Two free-running wheels carry the back of a small floor toy that drives at about 0.24 m/s on hard indoor floors. Design the wheel. It turns on a level 2 mm steel pin whose axis is 7 mm above the floor. The pin crosses the middle of an opening in the toy's base, 5.6 mm wide along the pin and 15.2 mm long, and the wheel must run free in it. Each wheel bears under 1 N in play, and about 7 N when someone leans on the toy's head. Expect dust and hair, and no upkeep. We need 400,000 a year.

The pin's height fixes the diameter at 14 mm. The opening lets the hub be 5 mm long, with 0.3 mm free on each side.

Polypropylene suits a cheap wheel that turns on steel with no upkeep. The load is small: the pin bears on 4.4 mm of the bore, between its lead-ins, and 7 N on 2 × 4.4 mm is 0.8 MPa. The bore is 2.16 mm, so the wheel stays free with some dust in it.

The mould parts round the middle of the tread, which therefore falls from 14 mm there to 13.4 mm at its edges. That gives draft both ways and a narrow line of contact. Hub and rim are joined by a web 1.6 mm thick, with the same recess on both faces. The section stays even, and the wheel can go on either way round.

The part in CadQuery (millimetres):

```python
"""Idler: the free-running wheel. Its middle is the origin and its axis is z, which lies level in the toy, 7 mm above the floor."""

import cadquery as cq

IDLER_D = 14
IDLER_W = 5
FREE_D = 2.16


def turned(profile):
    """A profile (radius, place along the axis) revolved about z."""
    return cq.Workplane("XZ").polyline(profile).close().revolve(360, (0, 0), (0, 1))


def bore(low, high, d):
    """A shaft's hole, with a lead-in at each end."""
    r = d / 2
    return turned([(0, low), (r + 0.25, low), (r, low + 0.3), (r, high - 0.3), (r + 0.25, high), (0, high)])


r, half = IDLER_D / 2, IDLER_W / 2
face = [(2.3, half), (2.45, 0.8), (r - 1.7, 0.8), (r - 1.6, half - 0.3), (r - 0.3, half - 0.3)]
wheel = turned([(0, half), *face, (r, 0), *((u, -v) for u, v in reversed(face)), (0, -half)])
# the rim's two outer corners
wheel = wheel.edges(cq.selectors.RadiusNthSelector(-2)).fillet(0.6)
wheel = wheel.cut(bore(-half, half, FREE_D))

result = wheel
```
